- Closes the oval opening in the back of a child's robot and carries the charging board.
- Datum: middle of the opening; Z outward from the board's outer face.
- Opening: 50.4 mm wide, 16.9 up, 16.4 down, half in each of two shells. The shells' end wall starts at Z 3.4 and leans 1° inward away from the middle; four ribs at X ±12 stand behind, at Z 1.75.
- Board holes for 2 mm screws: X ±14.5 at Y 10.5 and −7.5.
- USB-C socket, 8.94 x 3.16 mm, at Y 11.7, ends at Z 7.5. The plug needs it within 0.45 mm of the outer face.
- Power key, 13.4 x 7.2 mm with round ends, at the datum; status window, 2.7 x 1.5 mm, at Y −8. Both have flanges whose fronts rest at Z 5.6.
- Plug force 20 N. Indoor use.
- 100,000 a year.

The panel needs no screws of its own. A flange 1 mm wider than the face all round sits between the shells' end wall and the four ribs, so closing the shells traps it. I mould it in ABS, parted and gated at that flange, where neither mark shows.

The face is 1.8 mm thick and gently domed. At the socket's height the dome has fallen about 0.5 mm, which would leave the socket's end standing proud. A raised mound brings the rim out to Z 7.9, so the socket sits 0.4 mm behind it. A 0.25 mm lip hides the gap round it.

Four 4.4 mm bosses with 1.5 mm pilot holes carry the board. A 20 N push on the plug pulls the upper two screws by about 11 N each. Flat pads behind the dome give the key's and the window's flanges a level seat. The key's hole has 0.2 mm clearance a side, and the window's is close enough to glue.

The part in build123d (millimetres):

```python
"""Rear panel. Here Z counts from the middle of the robot: the board's outer face, Z 0 in the brief, lies at 35.2."""

import functools
import math
from bisect import bisect
from itertools import accumulate
from build123d import *

half_length = 43
panel_fullness = (3.9, 3.1)
lean = math.tan(math.radians(1))  # the outline's sides lean in this much, above and below the middle
glue_play = 0.15
pilot_d = 1.5
boss_d = 4.4
panel_half, panel_up, panel_down = 25.1, 16.8, 16.3
panel_edge_r = 0.4
panel_dome = (370, 135)  # radii across and upward
panel_wall, panel_skirt = 1.8, 1.4
flange_back, flange_face, flange_lap = 37.05, 38.25, 1
usb_height, usb_opening, usb_corner_r = 11.7, (9, 3), 1.2
usb_mound_foot, usb_mound_top, usb_mound_face, usb_mound_blend = (15.6, 7.5), (11.8, 5.3), 43.1, 1
usb_shell = (8.94, 3.16)
usb_length = 7.5
usb_lip, usb_setback = 0.25, 0.4  # a Type-C plug needs the receptacle within 0.45 of the face
power_key_size = (13.4, 7.2)
power_key_gap = 0.2
panel_pad = 40.8
status_height, status_size = -8, (2.7, 1.5)
rear_screws = [(s * 14.5, h) for h in (10.5, -7.5) for s in (1, -1)]
rear_board_face = usb_mound_face - usb_setback - usb_length


def peg(at, root, tip, d, draft=0.5):
    """A round post along Z, d across at its tip and wider at its root. Taken away, it is a cored hole."""
    height, plane = abs(tip - root), Plane((*at, root), (1, 0, 0), (0, 0, tip - root))
    if not draft:
        return Solid.make_cylinder(d / 2, height, plane)
    return Solid.make_cone(d / 2 + height * math.tan(math.radians(draft)), d / 2, height, plane)


def prism(outline, start, end, draft=1):
    """The outline, set at height start, drawn to height end and narrowing on the way."""
    with BuildPart() as part:
        extrude(Pos(0, 0, start) * outline, abs(end - start), dir=(0, 0, end - start), taper=draft)
    return part.part


def oblong(size, more=0):
    with BuildSketch() as sketch:
        SlotOverall(size[0] + 2 * more, size[1] + 2 * more)
    return sketch.sketch


def arch(half, high, fullness, steps=14):
    """Half of a full oval, from +half over its top to -half. Both ends lean in by the draft."""
    fine = []
    for k in range(401):
        turn = k * math.pi / 400
        rise = math.sin(turn) ** (2 / fullness[1]) if 0 < k < 400 else 0
        across = math.copysign(abs(math.cos(turn)) ** (2 / fullness[0]), math.cos(turn))
        fine.append(Vector((half - lean * abs(high) * rise) * across, high * rise))
    run = [0, *accumulate((b - a).length for a, b in zip(fine, fine[1:]))]
    spots = [(bisect(run, s := run[-1] * k / steps) - 1, s) for k in range(1, steps)]
    points = [fine[0], *(fine[i] + (fine[i + 1] - fine[i]) * ((s - run[i]) / (run[i + 1] - run[i])) for i, s in spots), fine[-1]]
    ways = [Vector(-lean, way * math.copysign(1, high)).normalized() * (run[-1] / steps) for way in (1, -1)]
    return Edge.make_spline(points, ways, parameters=list(range(steps + 1)), scale=False)


def panel_outline(more=0):
    upper, lower = [arch(panel_half + more, high, panel_fullness) for high in (panel_up + more, -panel_down - more)]
    points = [*(upper @ (k / 18) for k in range(18)), *(lower @ (1 - k / 18) for k in range(18))]
    return Face(Wire([Edge.make_spline(points, periodic=True)]))


def panel_dome_solid(face):
    """All behind a gently domed face whose middle lies at that depth."""
    across, upward = panel_dome
    with BuildPart() as dome:
        with BuildSketch(Plane.YZ):
            with BuildLine():
                drop = 20 ** 2 / (2 * upward)
                Bezier((-20, face - drop), (0, face + drop), (20, face - drop))
                Polyline((20, face - drop), (20, 30), (-20, 30), (-20, face - drop))
            make_face()
        revolve(axis=(axis := Axis((0, 0, face - across), (0, 1, 0))), revolution_arc=10)
    return dome.part.rotate(axis, -5)


def panel_taper(more, draft):
    """The panel's outline, drawn out from its flange."""
    rise = half_length + 1 - flange_back
    return Solid.make_loft([(Pos(0, 0, z) * panel_outline(m)).outer_wire() for z, m in ((flange_back, more), (flange_back + rise, more - rise * math.tan(math.radians(draft))))], ruled=True)


def panel_room(thickness):
    """The hollow behind a panel's face of that thickness."""
    return panel_taper(-panel_skirt * thickness / panel_wall, 1) & panel_dome_solid(half_length - thickness)


@functools.cache
def panel_blank():
    with BuildPart() as panel:
        add(panel_taper(0, 0.6))
        add(panel_dome_solid(half_length), mode=Mode.INTERSECT)
        fillet(panel.faces().sort_by(Axis.Z)[-1].edges(), panel_edge_r)
        add(Solid.extrude(Pos(0, 0, flange_back) * panel_outline(flange_lap), (0, 0, flange_face - flange_back)))
        add(panel_room(panel_wall), mode=Mode.SUBTRACT)
    return panel.part


def rear_panel_holes():
    """The holes for the socket, the power key and the status window."""
    with BuildSketch() as opening:
        RectangleRounded(*usb_opening, usb_corner_r)
    with BuildSketch() as pocket:
        RectangleRounded(usb_shell[0] + 0.3, usb_shell[1] + 0.3, usb_corner_r + 0.1)
    inner, outer = panel_pad - 2, usb_mound_face + 0.5
    return [Pos(0, usb_height) * prism(opening.sketch, inner, outer, 0), Pos(0, usb_height) * prism(pocket.sketch, inner, usb_mound_face - usb_lip, 0.5),
            prism(oblong(power_key_size, power_key_gap), inner, outer, 0), Pos(0, status_height) * prism(oblong(status_size, glue_play / 2), inner, outer, 0)]


@functools.cache
def make_rear_panel():
    with BuildPart() as mound:
        loft([Pos(0, usb_height, usb_mound_face - 1.3) * oblong(usb_mound_foot), Pos(0, usb_height, usb_mound_face) * oblong(usb_mound_top)], ruled=True)
        fillet(mound.edges().group_by(Axis.Z)[-1], 0.8)
    with BuildPart() as panel:
        add(panel_blank())
        add(mound.part)
        fillet([e for e in panel.edges(Select.NEW) if e.center().Z > half_length - panel_wall + 0.4], usb_mound_blend)
        add(prism(oblong(power_key_size, 1.6), panel_pad + 1, panel_pad))  # seats for the key's and the window's flanges
        add(Pos(0, status_height) * prism(oblong(status_size, 1.1), panel_pad + 1, panel_pad))
        add([peg(at, panel_pad + 0.3, rear_board_face, boss_d) for at in rear_screws])
        add([peg(at, rear_board_face - 1, rear_board_face + 5.4, pilot_d) for at in rear_screws], mode=Mode.SUBTRACT)
        add(rear_panel_holes(), mode=Mode.SUBTRACT)
    return panel.part


result = make_rear_panel()
```
